Spent air leaves a pump's hollow centre block through this cover, which also carries the muffler. Measure from the middle of its gasket face. The opening behind it is 57 mm wide and 90 mm high, in a block 78 by 104 mm. The block's seat for the gasket is machined 70 mm wide and about 101.5 mm high; the cast strips left on either side stand 1.5 mm proud of it. The muffler has a 1/2-14 NPT male thread and goes in the centre, pointing to the rear. Four 1/4-20 screws come through the block from the far side at ±18.5 by ±25.5 mm and end 18.65 mm beyond the gasket face. They pull with 1.7 kN each and hold the air valve on the other side too, so this part has to anchor them. Round each screw a lug of the block, 13 mm wide, reaches into the opening from its side and ends flush with the seat, so the cover is backed there through the gasket. The exhaust is cold, damp and slightly oily. Annual quantity: 4,000.

The cover does the work of four nuts, so its bosses matter more than its sheet. A thin ribbed shell with cored holes suits pressure die casting, in A380 aluminium.

The plate is 68 by 100 mm and 4 mm thick, which gives the gasket a border of at least 5 mm round the opening. Four bosses 19.15 mm high are tapped right through, so all 18.65 mm of screw engages; soft aluminium needs that length more than steel would. Ribs 3.5 mm wide run across and diagonally between the bosses, and spread the screws' pull to the plate's edges.

The central boss is 15.75 mm high and threaded 1/2-14 NPT for 14.5 mm, with about 4.5 mm of metal round the thread at its mouth. The gasket face is turned and the muffler thread cut on the lathe.

The part in FreeCAD (millimetres):

```python
"""Muffler plate."""

import math
import FreeCAD as App
import Part
from FreeCAD import Vector

INCH = 25.4
UNC_1_4 = (1 / 4 * INCH, INCH / 20, 5.1)
NPT_1_2 = (21.25, INCH / 14)
PIPE_TAPER, PIPE_TURNS, PIPE_RUN_OUT = 1 / 16, 8, 1.75
PIPE_HEIGHT = 0.67  # of the pitch; the crests are about 0.1 lower than the standard's least
REAR_Y = 60
GASKET_SQUEEZED = 1.25
LUG_FACE = 72.5
SCREW_X = 18.5
SCREW_Z = 25.5
SCREW_L = 6 * INCH
EXHAUST_FACE = 77
PLATE_T = 4
PLATE_W = 68
PLATE_H = 100
PLATE_STOCK = 0.5
PLATE_Y = REAR_Y + GASKET_SQUEEZED
PLATE_BOSS, SCREW_BOSS = EXHAUST_FACE - PLATE_Y, SCREW_L - LUG_FACE - PLATE_Y + 0.5
DRAFT = math.tan(math.radians(3))
ORIGIN, UP = Vector(0, 0, 0), Vector(0, 0, 1)


def pipe_sizes(thread, turns):
    """Major diameter, minor diameter and depth of a pipe thread, so many turns in from its face."""
    major, pitch = thread
    d = major - PIPE_TAPER * turns * pitch
    return d, d - 2 * PIPE_HEIGHT * pitch, turns * pitch


def pipe_port(thread):
    """A taper thread down from z = 0, and the bore in which it runs out."""
    (mouth, _, _), (major, minor, depth), (_, end, bored) = (pipe_sizes(thread, n) for n in (0, PIPE_TURNS, PIPE_TURNS + PIPE_RUN_OUT))
    taper = Part.makeCone(major / 2, mouth / 2, depth, Vector(0, 0, -depth))
    bore = Part.makeCone(end / 2, minor / 2, bored - depth, Vector(0, 0, -bored))
    return taper.fuse(bore)


def screw_places(z):
    return [Vector(x, y, z) for x in (-SCREW_X, SCREW_X) for y in (-SCREW_Z, SCREW_Z)]


def cones(places, bottom, top, height):
    """A cone standing on each of the places."""
    return [Part.makeCone(bottom, top, height, place) for place in places]


def drafted_bar(length, width, height):
    """A bar along x with square ends and drafted sides."""
    x, y = -length / 2, width / 2
    top = y - height * DRAFT
    section = Part.makePolygon([
        Vector(x, -y, 0),
        Vector(x, y, 0),
        Vector(x, top, height),
        Vector(x, -top, height),
        Vector(x, -y, 0),
    ])
    return Part.Face(section).extrude(Vector(length, 0, 0))


def drafted_round(x, y, radius, height, start, sweep):
    """A sector of a drafted cylinder, from the start angle on."""
    sector = Part.makeCone(radius, radius - height * DRAFT, height, ORIGIN, UP, sweep)
    return sector.rotated(ORIGIN, UP, start).translated(Vector(x, y, 0))


def drafted_plate(width, length, radius, height):
    """A plate with round corners and drafted sides."""
    x, y = width / 2 - radius, length / 2 - radius
    across = drafted_bar(2 * x, length, height)
    along = drafted_bar(2 * y, width, height).rotated(ORIGIN, UP, 90)
    corners = [
        drafted_round(cx, cy, radius, height, start, 90)
        for cx, cy, start in ((x, y, 0), (-x, y, 90), (-x, -y, 180), (x, -y, 270))
    ]
    return across.multiFuse([along] + corners).removeSplitter()


def rib(length, width, height):
    """A rib along x with round ends and drafted sides."""
    x = (length - width) / 2
    ends = [
        drafted_round(x, 0, width / 2, height, -90, 180),
        drafted_round(-x, 0, width / 2, height, 90, 180),
    ]
    return drafted_bar(2 * x, width, height).multiFuse(ends).removeSplitter()


def plate_pins():
    """The cored holes of the muffler plate."""
    return cones([Vector(0, 0, -PLATE_STOCK)], 8.4, 8, PLATE_BOSS + PLATE_STOCK) + cones(
        screw_places(-PLATE_STOCK), 2.25, 1.5, SCREW_BOSS + PLATE_STOCK
    )


def plate_casting():
    plate = drafted_plate(PLATE_W, PLATE_H, 4, PLATE_T + PLATE_STOCK).translated(Vector(0, 0, -PLATE_STOCK))
    parts = [rib(PLATE_W - 4, 3.5, 10).translated(Vector(0, y, PLATE_T - 1)) for y in (-SCREW_Z, SCREW_Z)]
    for side in (1, -1):
        angle = math.degrees(math.atan2(SCREW_Z, side * SCREW_X))
        parts.append(rib(PLATE_H + 10, 3.5, 10).rotated(ORIGIN, UP, angle).translated(Vector(0, 0, PLATE_T - 1)))
    # turned so that the seam of the boss runs down into a rib
    boss = Part.makeCone(15.6, 15.2, PLATE_BOSS - PLATE_T, Vector(0, 0, PLATE_T))
    parts.append(boss.rotated(ORIGIN, UP, angle))
    parts += cones(screw_places(PLATE_T), 7, 6.5, SCREW_BOSS - PLATE_T)
    plate = plate.multiFuse(parts).removeSplitter()
    # the feet of the ribs and bosses, without the rim of the plate
    x, y = PLATE_W / 2 - 0.6, PLATE_H / 2 - 1
    box = App.BoundBox(-x, -y, PLATE_T - 0.1, x, y, PLATE_T + 0.1)
    feet = [edge for edge in plate.Edges if box.isInside(edge.BoundBox)]
    return plate.makeFillet(0.8, feet).cut(plate_pins())


stock = Part.makeBox(2 * PLATE_W, 2 * PLATE_H, 2 * PLATE_STOCK, Vector(-PLATE_W, -PLATE_H, -2 * PLATE_STOCK))
result = plate_casting().cut(stock)
result = result.cut(pipe_port(NPT_1_2).translated(Vector(0, 0, PLATE_BOSS)))  # 1/2-14 NPT
result = result.cut([Part.makeCylinder(UNC_1_4[0] / 2, SCREW_BOSS + 2, place) for place in screw_places(-1)])
Part.show(result)
```
